- Lets a finger work a small slide switch through the floor of a toy.
- Datum: middle of the switch's travel, z = 0 on the inner face of the floor, up into the toy. All mm.
- The floor is 1.8 thick, with a slot 5.6 along x and 4.4 along y.
- Switch knob: 3 × 3, pointing down, its end at z 1.9. The switch body begins at z 5.9.
- Travel: 1.5 each way along x.
- Screw bosses 4.4 across stand at x ±7.5.
- The ground is at z −5.3, and the toy drives over mats 2 thick.
- Finger force about 2 N.
- It must not drop out of the toy, even if its grip on the knob loosens.
- 50,000 needed yearly.

A plate inside the floor, a nub through the slot and a socket on the knob do the job in one small ABS moulding.

The plate is 7.2 square and 1.1 thick. At the end of travel it reaches 3.6 + 1.5 = 5.1, just short of the bosses at 5.3. Across the slot it is 7.2 against 4.4, so the cap cannot fall out. It slides 0.1 above the floor.

The nub is 2.2 × 4, with 0.2 of play to the slot. It stands 1.3 below the underside, which leaves 2.2 to the ground and 0.2 over a 2 mm mat. The socket is 2.96 square and 2.6 deep, a light push fit on the 3 mm knob, with walls of about 1.2. It ends at z 4.5, clear of the switch body.

The model, in CadQuery:

```python
"""Switch cap. Slides on the floor of the base, with a nub through its slot. Here z = 0 is the ground, 5.3 below the brief's datum"""

import cadquery as cq

DRAFT = 0.5
BASE_Z = 3.5
FLOOR_Z = 5.3
SWITCH_Z = 11.2
KNOB_W, KNOB_L, NUB_W, NUB_L = 3, 4, 2.2, 4


def oblong(width, length, r):
    return cq.Sketch().rect(width, length).vertices().fillet(r)


def rib(width, length, z0, z1, r, draft=DRAFT):
    return (
        cq.Workplane("XY", origin=(0, 0, z0))
        .placeSketch(oblong(width, length, r))
        .extrude(z1 - z0, taper=draft)
    )


tip = SWITCH_Z - KNOB_L
pocket = (
    cq.Workplane("XY", origin=(0, 0, tip))
    .rect(KNOB_W - 0.04, KNOB_W - 0.04)
    .extrude(2.6)
)

result = (
    rib(7.2, 7.2, FLOOR_Z + 0.1, FLOOR_Z + 1.2, 0.8, draft=0)
    .union(rib(NUB_W, NUB_L, FLOOR_Z + 0.1, BASE_Z - 1.3, 0.5))
    .union(rib(5.4, 5.4, FLOOR_Z + 1.2, tip + 2.6, 0.8))
    .cut(pocket)
)
```
